A robot's rigid rear axle hangs on a welded swing arm. I need the piece at the end of each arm leg that the axle is fastened to. 120 a year.

The axle there is a square steel tube, 40 × 40 with 3 mm corner radii. It is already machined at both ends, so it must not be welded or heated again. The arm's legs may stand a millimetre out of place after welding, and the axle still has to sit flat. The leg is a 25 mm square tube of 2 mm wall that arrives from the front, its middle 4 mm below the axle's centre line; it will be cut to meet your piece. A loose counterpart behind the axle can be matched to whatever you choose.

Braking and bumps together twist the axle in each seat with up to 170 N m about its own line. The place is wet and gritty.

Since the axle takes no more heat and the legs vary, the joint has to be a clamp with a flat face that lets the tube settle where it fits. The seat is a plate of 40 × 76 × 10 mm, laser-cut from S355 and welded to the leg, then coated with the arm.

Two M10 threads go right through it, 26 mm above and below the axle's line. The screws pass the 40 mm tube with 1 mm to spare, and nothing has to be drilled in the axle.

The twist of 170 N m is held between a screw and the tube's far flat edge, 26 + 17 = 43 mm apart, which adds about 4 kN to that screw. The plate bends over the tube's edge, 9 mm from the screw: 20 kN of screw force gives 20,000 × 9 / 667 mm³ = 270 MPa, or 324 with the twist's 4 kN, and the screws are tightened no further. That is why it is 10 mm thick and S355.

The model, in build123d:

```python
"""Axle seat. Ends a leg of the swing arm; the finished axle is clamped to it, wherever the legs stand.

It is drawn lying flat: X runs along the axle, Y is up from the axle's line, the axle bears on z = 0 and the leg is welded to z = 10.
"""

import math
from collections import namedtuple
from build123d import *

AXLE_CLAMP = (40, 76, 10)
AXLE_CLAMP_PITCH = 52
PITCH = {3: 0.5, 4: 0.7, 5: 0.8, 6: 1, 8: 1.25, 10: 1.5, 12: 1.75, 16: 2}
CLEARANCE = {3: 3.4, 4: 4.5, 5: 5.5, 6: 6.6, 8: 9, 10: 10.5}
SIDES = (-1, 1)
Z = Vector(0, 0, 1)


def outline(corners, inset=0.0):
    """A face through corners (u, v) or (u, v, radius), with every side moved in by inset."""
    pts = [Vector(*c[:2]) for c in corners]
    turn = math.copysign(1, sum(a.cross(b).Z for a, b in zip(pts, pts[1:] + pts[:1])))
    ends = []
    for before, here, after, corner in zip(pts[-1:] + pts, pts, pts[1:] + pts[:1], corners):
        a, b = (here - before).normalized(), (after - here).normalized()
        here += Vector(-a.Y - b.Y, a.X + b.X) * (turn * inset / (1 + a.dot(b)))
        radius = corner[2] - inset * turn * math.copysign(1, a.cross(b).Z) if len(corner) > 2 else 0
        half = math.radians(a.get_angle(b)) / 2
        reach = radius * math.tan(half)
        ends.append((here - a * reach, here + (b - a).normalized() * radius * (1 / math.cos(half) - 1), here + b * reach) if radius > 0 else (here,))
    arcs = [Edge.make_three_point_arc(*e) for e in ends if len(e) > 1]
    face = Face(Wire(arcs + [Edge.make_line(p[-1], q[0]) for p, q in zip(ends, ends[1:] + ends[:1]) if (p[-1] - q[0]).length > 1e-6]))
    return face if face.normal_at().Z > 0 else -face


def half_section(profile, chamfer=0.0):
    """Half the section of a round piece through corners (diameter, z), with its square outside corners chamfered."""
    pts, corners = [Vector(c[0] / 2, c[1]) for c in profile], []
    turn = math.copysign(1, sum(a.cross(b).Z for a, b in zip(pts, pts[1:] + pts[:1])))
    for before, here, after, corner in zip(pts[-1:] + pts, pts, pts[1:] + pts[:1], profile):
        a, b = (before - here).normalized(), (after - here).normalized()
        room = min((before - here).length, (after - here).length) > 2 * chamfer + 0.1
        square = chamfer and room and here.X and len(corner) < 3 and b.cross(a).Z * turn > 0.999
        corners += [tuple(here + way * chamfer)[:2] for way in (a, b)] if square else [(here.X, *corner[1:])]
    return outline(corners)


def turned(profile, chamfer=0.0):
    """A solid of revolution about Z through corners (diameter, z)."""
    return Solid.revolve(Plane.XZ * half_section(profile, chamfer), 360, Axis.Z)


def rectangle(width, height, radius=0.0, at=(0, 0)):
    return outline([(at[0] + x * width / 2, at[1] + y * height / 2, radius) for x, y in ((-1, -1), (1, -1), (1, 1), (-1, 1))])


def frame(origin, z, x=None):
    return Location(Plane(origin, x_dir=x, z_dir=z))


def spots(points, z):
    return [(x, y, z) for x, y in points]


Drilling = namedtuple("Drilling", "at way d depth thread sink reamed")


def drilled(d, at, way, depth, sink=0, reamed=False):
    return Drilling(Vector(at), Vector(way).normalized(), d, depth, 0, sink, reamed)


def clear(size, at, way, depth, sunk=False):
    return drilled(CLEARANCE[size], at, way, depth, round(2.24 * size + 0.1, 1) * sunk)


def tapped(size, at, way, length, blind=False):
    return Drilling(Vector(at), Vector(way).normalized(), size, length + blind * 3 * PITCH[size], length, 0, False)


def holes(drillings):
    """What these holes take away; a blind one ends in the drill's point."""
    cuts = []
    for h in drillings:
        core = h.d - PITCH[h.d] if h.thread else h.d
        mouth = [(0, -1), (h.sink, -1), (h.sink, 0), (h.d, (h.sink - h.d) / 2)] if h.sink else [(0, -1), (h.d, -1)]
        end = [(h.d, h.thread), (core, h.thread), (core, h.depth), (0, h.depth + 0.3 * core)] if 0 < h.thread < h.depth else [(h.d, h.depth), (0, h.depth)]
        cuts.append(frame(h.at, h.way) * turned(mouth + end))
    return cuts


CLAMP_SPOTS = spots([(0, side * AXLE_CLAMP_PITCH / 2) for side in SIDES], AXLE_CLAMP[2])
AXLE_SEAT_HOLES, AXLE_CLAMP_HOLES = [[hole(10, at, -Z, AXLE_CLAMP[2]) for at in CLAMP_SPOTS] for hole in (tapped, clear)]
face = rectangle(*AXLE_CLAMP[:2], 5)
thickness = AXLE_CLAMP[2]
drillings = AXLE_SEAT_HOLES

with BuildPart() as piece:
    with BuildSketch():
        add(face)
    extrude(amount=thickness)
    if drillings:
        add(holes(drillings), mode=Mode.SUBTRACT)

result = piece.part
```
